- Closes the top of a torch lifter and holds its gear motor, screw bearing and guide rods in line.
- Datum: the lead screw's axis on this part's underside.
- Body below: 82 x 62 mm, M4 threads at (±35.5, ±25.5); two 3 mm dowels at (±25, -28) stand 3 mm proud.
- Motor above: boss 25 mm in diameter, 2.5 high; M4 threads on a 32 mm circle at 45 degrees.
- Bearing block below: 30 x 46 mm, flat against this part; spigot 22 mm in diameter, 4 high; M3 screws from below at (0, ±15.5).
- Rods: 12 mm, at (±26.5, 0), entering 4.6 mm, with a 0.5 mm chamfer at the end.
- Cable socket at (25, 18.5): 12 mm thread, 15 mm flange below. Wire grommet at (-25, 19): 8 mm hole. Both suit a 2 mm panel.
- Load: 180 N upward from the slider at its stop; 460 N sideways per rod in a crash.
- 300 a year.

Motor and bearing have to share one axis, so the motor's 25 mm seat and the 22 mm bore for the spigot are cut from the same side, in one clamping. Eight millimetres of 6061-T6 hold the 2.7 mm seat and leave 5.3 mm of bore for the 4 mm spigot.

The bearing block covers the motor's screws, so their heads are sunk 4.2 mm into the underside. The rods sit 4.6 mm deep in 12.02 mm seats, which are 5 mm deep so that the rods don't jam between their ends. Less the 0.5 mm lead-ins of seat and rod, 3.6 mm bears; 460 N on 12 x 3.6 mm is about 11 MPa, little for 6061-T6.

Socket and grommet want a thin panel, so pockets of 16 and 13 mm from below leave 2 mm there.

One dowel enters a 3.02 mm hole. The other enters a slot 3.03 mm wide with 2 mm of run, which takes up scatter in their spacing. The slot is blind, 4 mm deep, with 1.5 mm of wall to the edge.

So many depths on two faces make this a milled piece. It is anodised black, with its fits masked.

The model, in FreeCAD:

```python
"""Top cap."""

import math
import FreeCAD as App
import Part
from FreeCAD import Vector

CLEAR = {3: 3.4, 4: 4.5, 5: 5.5, 6: 6.6, 8: 9}
LEAD_IN = 0.5
SMALL_LEAD_IN = 0.3
DOWEL_PLAY, DOWEL_SLOT_PLAY, DOWEL_SLOT_RUN = 0.02, 0.03, 2  # a pair of ISO 2338 m6 dowels slips into one reamed hole and one slot
GX_HOLE = {12: 12.2, 16: 16.2}
SMALL_GROMMET = (8, 5.4, 11)
LIFTER_W = 82
LIFTER_D = 62
LIFTER_R = 4
CAP_T = 8
LIFTER_PORTS = [(x, y) for x in (-35.5, 35.5) for y in (-25.5, 25.5)]
CAP_DOWELS, CAP_DOWEL, DOWEL_OUT = [(-25, -28), (25, -28)], (3, 10), 3  # they locate this cap on the body
REAMER_ROOM = 1.5
CAP_SLOT_DEEP = DOWEL_OUT + 1
LIFT_BOSS_D = 25
LIFT_BOSS_H = 2.5
LIFT_PCD = 32
LIFT_SEAT, CAP_SINK = (LIFT_BOSS_D, LIFT_BOSS_H + 0.2), (8, 4.2)
CAP_SOCKET_AT, CAP_SOCKET_ROOM, CAP_PANEL = (25, 18.5), 16, 2
CAP_WIRE_AT, CAP_WIRE_ROOM = (-25, 19), 13
ROD_D, ROD_X, ROD_SEAT, ROD_PLAY = 12, 26.5, 5, 0.02
RODS = [(-ROD_X, 0), (ROD_X, 0)]
BLOCK_SCREWS = [(0, -15.5), (0, 15.5)]
BEARING_D = 22


def bolt_circle(d, start=45, count=4):
    return [(d / 2 * math.cos(a), d / 2 * math.sin(a)) for a in (math.radians(start + 360 * k / count) for k in range(count))]


def pocket(at, r, depth):
    """A round pocket from the underside."""
    return Part.makeCylinder(r, depth, Vector(at[0], at[1], 0))


def through(at, r):
    """A round hole through the whole cap."""
    return Part.makeCylinder(r, CAP_T + 2, Vector(at[0], at[1], -1))


def dowel_slot(at, d):
    """The seat of a pair's second dowel: close across the line of the two, and free along it."""
    x, y = at
    r, run = (d + DOWEL_SLOT_PLAY) / 2, DOWEL_SLOT_RUN / 2
    a, b = Vector(x - run, y - r, 0), Vector(x + run, y - r, 0)
    c, e = Vector(x + run, y + r, 0), Vector(x - run, y + r, 0)
    return Part.Face(Part.Wire([
        Part.LineSegment(a, b).toShape(),
        Part.Arc(b, Vector(x + run + r, y, 0), c).toShape(),
        Part.LineSegment(c, e).toShape(),
        Part.Arc(e, Vector(x - run - r, y, 0), a).toShape(),
    ]))


def rod_seat(at):
    r = (ROD_D + ROD_PLAY) / 2
    lead_in = Part.makeCone(r + LEAD_IN, r, LEAD_IN, Vector(at[0], at[1], 0))
    return pocket(at, r, ROD_SEAT).fuse(lead_in)


cap = Part.makeBox(LIFTER_W, LIFTER_D, CAP_T, Vector(-LIFTER_W / 2, -LIFTER_D / 2, 0))
cap = cap.makeFillet(LIFTER_R, [e for e in cap.Edges if e.BoundBox.ZLength > CAP_T / 2])

cuts = [
    through((0, 0), BEARING_D / 2),
    Part.makeCylinder(LIFT_SEAT[0] / 2, LIFT_SEAT[1] + 1, Vector(0, 0, CAP_T - LIFT_SEAT[1])),
]
cuts += [through(at, CLEAR[4] / 2) for at in LIFTER_PORTS + bolt_circle(LIFT_PCD)]
cuts += [pocket(at, CAP_SINK[0] / 2, CAP_SINK[1]) for at in bolt_circle(LIFT_PCD)]  # the motor screws' heads lie above the bearing block
cuts += [through(at, 1.5) for at in BLOCK_SCREWS]
cuts.append(Part.makeCone(BEARING_D / 2 + SMALL_LEAD_IN, BEARING_D / 2, SMALL_LEAD_IN))
cuts += [rod_seat(at) for at in RODS]
cuts.append(pocket(CAP_DOWELS[0], (CAP_DOWEL[0] + DOWEL_PLAY) / 2, DOWEL_OUT + REAMER_ROOM))
cuts.append(dowel_slot(CAP_DOWELS[1], CAP_DOWEL[0]).extrude(Vector(0, 0, CAP_SLOT_DEEP)))
# GX12 socket
cuts.append(through(CAP_SOCKET_AT, GX_HOLE[12] / 2))
cuts.append(pocket(CAP_SOCKET_AT, CAP_SOCKET_ROOM / 2, CAP_T - CAP_PANEL))
# grommet of the motor's lead
cuts.append(through(CAP_WIRE_AT, SMALL_GROMMET[0] / 2))
cuts.append(pocket(CAP_WIRE_AT, CAP_WIRE_ROOM / 2, CAP_T - CAP_PANEL))

for tool in cuts:
    cap = cap.cut(tool)

result = cap.removeSplitter()
Part.show(result)
```
